Two cameras share one mount on the nose of a small drone, 300 a year. Heights are from the plate it stands on, x is rearward from the craft's centre, y to the right. M2 holes in the plate lie at (-24, ±6), and a screw head 3.5 mm wide and 1.3 mm high stands at (-22.8, 0).

The flight camera is 20 mm wide and turns on M2 side threads at x -40, height 3, from level to 35 degrees up. Its back is 7.2 mm behind that axis. The action camera is 9.5 mm thick, 37.5 mm high and 28 g, and leans back 17 degrees from its lower rear edge at x -19.5, height 6.1. It slides in from the left. Behind it a lens block sticks out left of y -3 from 14.5 mm up, and its back has a slot 2 x 5 mm at y 4, 18 mm up. In front, a filter sleeve 24.6 mm wide stands round the lens at y -11.5, 26 mm up. The first of two lamps sits in its top at y 10.5. Bumps reach 300 m/s², so 8.4 N on this camera.

Ears, cradle and foot in one shape, with walls that must spring, call for sintered PA12, printed on its side so the walls bend along the layers.

The ears are 2.5 mm thick and squeeze the flight camera when its screws are tightened. A sloped toe between them meets its back at level and at 35 degrees.

The cradle's front wall thickens from 2.1 mm to 3.4 mm at the foot, where the bending is greatest. A hook closes over the top. Recesses take three foam pads 2 mm thick, squeezed to 1.4 mm: one presses the camera down, two press it forward, with about 6 N each. The back wall is only 1.4 mm, so a 0.7 mm rib on it can spring into the camera's slot. I estimate 20 N to push the camera out, against 8.4 N. Above 14 mm the cradle is a band 12 mm wide, which leaves the lens block free. Nut traps sit over a 2.2 mm floor.

The part in CadQuery (millimetres):

```python
"""Camera mount."""

from math import cos, radians, tan
import cadquery as cq

ON_BASE = (True, True, False)
PLATE_Z, PLATE_T = 37, 2
PLATE_TOP = PLATE_Z + PLATE_T
HEAD_D = 3.5
HEAD_H = 1.3
NUT_AF = 4
PRINT_CLEAR = 2.4
PRINT_PLAY = 0.4
PIVOT_HOLE = 2.3
NOSE_X = -29.5
POST_R = 22.8
PIVOT_X = -40
PIVOT_Z = 42
EYE_TILT_MOST = 35
EYE_W = 20
EYE_BACK = 5.7
EYE_LID = 1.5
CASE_X, CASE_Z, CASE_TILT = -19.5, 45.1, 17
CASE_T = 9.5
CASE_H = 37.5
LENS_Y = -11.5
LENS_Z = 26
BLOCK_FROM = 14.5
FILTER_SLEEVE_D = 24.6
MOUNT_HALF, MOUNT_BACK, MOUNT_WALL, MOUNT_CORNER, BUTTRESS_H, BUTTRESS_RISE = 9.5, -12, 1.4, 2, 10.5, 7
MOUNT_ROOT, HOOK_T = 3.4, 2.1  # the front wall at its foot, and the hook's walls
BUTTRESS_WINDOW = ((-16.6, 3, 0.6), (-13.4, 3, 0.6), (-13.4, 8.4, 0.6), (-15, 9.6, 0.6))
EAR_T, EAR_H, EAR_TIP, EAR_ROOT, EAR_BLEND = 2.5, 6.2, -43, -26, -22
BAND_FROM, BACK_WALL_H, HOOK_L = -2.7, 20, 6.5
GRIP_L = 10
GRIP_W = 5
GRIP_ROOM = 1.4
DETENT_Y, DETENT_L, DETENT_CATCH, DETENT_LAND = 4, 4, 0.7, 0.6
MOUNT_WINDOW = (4.9, 21, 5, 10)  # y, z, width, height
MOUNT_SCREW_X, MOUNT_SCREW_Y, MOUNT_FLOOR = -24, 6, 2.2


def rounded(*corners):
    """A polygon through corners (x, y, radius)."""
    points = [corner[:2] for corner in corners]
    shape = cq.Sketch().polygon(points + points[:1])
    for x, y, radius in corners:
        if radius:
            shape = shape.vertices(cq.selectors.NearestToPointSelector((x, y, 0))).fillet(radius).reset()
    return shape


def slab(outline, width):
    """An outline in x and z, as wide as width about y = 0."""
    return cq.Workplane("XZ", origin=(0, width / 2, 0)).placeSketch(outline).extrude(width)


MOUNT_SCREWS = [(MOUNT_SCREW_X, k * MOUNT_SCREW_Y) for k in (-1, 1)]
GRIP_PADS = [cq.Location((GRIP_W / 2 + PRINT_PLAY - CASE_T, (BAND_FROM + MOUNT_HALF) / 2, CASE_H + GRIP_ROOM), (1, 0, 0), 180),
             cq.Location((GRIP_ROOM, (BAND_FROM + MOUNT_HALF) / 2, CASE_H - HOOK_L / 2), (0, 1, 0), -90),
             cq.Location((GRIP_ROOM, 0, (GRIP_W + PRINT_PLAY) / 2), (0, 1, 0), -90)]


def detent_section():
    """The rib that holds the action case, seen from above; x = 0 is the case's back."""
    root = DETENT_LAND / 2 + DETENT_CATCH + PRINT_PLAY
    return rounded((PRINT_PLAY, root, 0), (-DETENT_CATCH, DETENT_LAND / 2, 0), (-DETENT_CATCH, -DETENT_LAND / 2, 0), (PRINT_PLAY, -root, 0))


cradle = cq.Location((CASE_X, 0, CASE_Z - PLATE_TOP), (0, 1, 0), CASE_TILT)


def in_cradle(body):
    """A body drawn upright at the case's foot, tilted into its place."""
    return body.val().moved(cradle)


front = (cradle * cq.Location((-CASE_T - MOUNT_ROOT, 0, 0))).toTuple()[0]
back = (cradle * cq.Location((PRINT_PLAY, 0, BUTTRESS_RISE))).toTuple()[0]
rear, lip, top, open_to = PRINT_PLAY + MOUNT_WALL, PRINT_PLAY + HOOK_T, CASE_H + PRINT_PLAY + HOOK_T, CASE_H - HOOK_L
outside = EYE_W / 2 + EAR_T
toe_x = PIVOT_X + EYE_BACK + EYE_LID
toe_z = PIVOT_Z - PLATE_TOP - (EYE_BACK + EYE_LID) * tan(radians(EYE_TILT_MOST / 2))

# foot and buttress
mount = slab(rounded((NOSE_X, 0, 0), (MOUNT_BACK, 0, 0), (MOUNT_BACK, BUTTRESS_H, 2), (back[0], back[2], 0),
                     (front[0], front[2], 0), (NOSE_X, EAR_H, 0)), 2 * MOUNT_HALF)
mount = mount.edges("|Z and >X").fillet(MOUNT_CORNER / 2)
mount = mount.cut(slab(rounded(*BUTTRESS_WINDOW), 2 * MOUNT_HALF))

# toe that the flight camera's back lies on at each end of its tilt
toe = slab(rounded((toe_x, 0, 0), (NOSE_X, 0, 0), (NOSE_X, toe_z + (NOSE_X - toe_x) / tan(radians(EYE_TILT_MOST)), 0),
                   (toe_x, toe_z, 0)), EYE_W)
mount = mount.union(toe)

# ears for a 20 mm camera
ears = (
    cq.Workplane("XY")
    .polyline([(NOSE_X, 0), (NOSE_X, EYE_W / 2), (EAR_TIP, EYE_W / 2), (EAR_TIP, outside),
               (EAR_ROOT, outside), (EAR_BLEND, MOUNT_HALF), (EAR_BLEND, 0)])
    .mirrorX()
    .extrude(EAR_H)
)
mount = mount.union(ears).edges("|Y and <X").fillet(2.4)

holder = slab(rounded((-CASE_T - MOUNT_ROOT, 0, 0), (rear, 0, 0), (rear, open_to, 0), (lip, open_to, 0),
                      (lip, top, MOUNT_CORNER), (-CASE_T - HOOK_T, top, MOUNT_CORNER)), 2 * MOUNT_HALF)
mount = mount.union(in_cradle(holder))

case_room = cq.Workplane(origin=(-CASE_T, 0, 0)).box(CASE_T + PRINT_PLAY, 40, CASE_H + PRINT_PLAY, centered=(False, True, False))
mount = mount.cut(in_cradle(case_room))
# room for the lens block
block_room = cq.Workplane(origin=(0, BAND_FROM - 10, BLOCK_FROM - 0.5)).box(40, 20, CASE_H, centered=ON_BASE)
mount = mount.cut(in_cradle(block_room))
# the back is open under the hook
back_room = cq.Workplane(origin=(0, 0, BACK_WALL_H)).box(8, 40, open_to - BACK_WALL_H, centered=ON_BASE)
mount = mount.cut(in_cradle(back_room))
sleeve_room = cq.Workplane("YZ", origin=(-CASE_T - 4, LENS_Y, LENS_Z)).circle(FILTER_SLEEVE_D / 2 + PRINT_PLAY).extrude(8)
mount = mount.cut(in_cradle(sleeve_room))
# notch that shows the camera's first lamp
notch = cq.Workplane(origin=(-CASE_T / 2 + 3, MOUNT_HALF, CASE_H)).box(4.4, 5, 6)
mount = mount.cut(in_cradle(notch))
grip = cq.Workplane().box(GRIP_W + PRINT_PLAY, GRIP_L + PRINT_PLAY, GRIP_ROOM - PRINT_PLAY, centered=ON_BASE)
for pad in GRIP_PADS:
    mount = mount.cut(grip.val().moved(cradle * pad))

detent = cq.Workplane(origin=(0, DETENT_Y, BACK_WALL_H - DETENT_L)).placeSketch(detent_section()).extrude(DETENT_L)
mount = mount.union(in_cradle(detent))

window_y, window_z, window_w, window_h = MOUNT_WINDOW
window = (
    cq.Workplane(origin=(-CASE_T - MOUNT_ROOT, window_y, window_z))
    .box(MOUNT_ROOT, window_w, window_h, centered=(False, True, True))
    .edges("|X")
    .fillet(1.2)
)
mount = mount.cut(in_cradle(window))

mount = mount.cut(cq.Workplane("XZ", origin=(PIVOT_X, 20, PIVOT_Z - PLATE_TOP)).circle(PIVOT_HOLE / 2).extrude(40))
# nut traps
mount = mount.cut(
    cq.Workplane(origin=(0, 0, MOUNT_FLOOR)).pushPoints(MOUNT_SCREWS).polygon(6, (NUT_AF + 0.3) / cos(radians(30))).extrude(8)
)
mount = mount.cut(cq.Workplane().pushPoints(MOUNT_SCREWS).circle(PRINT_CLEAR / 2).extrude(MOUNT_FLOOR))
# room for the front post's screw
mount = mount.cut(cq.Workplane(origin=(-POST_R, 0, 0)).circle(HEAD_D / 2 + PRINT_PLAY).extrude(HEAD_H + 0.5))

result = mount
```
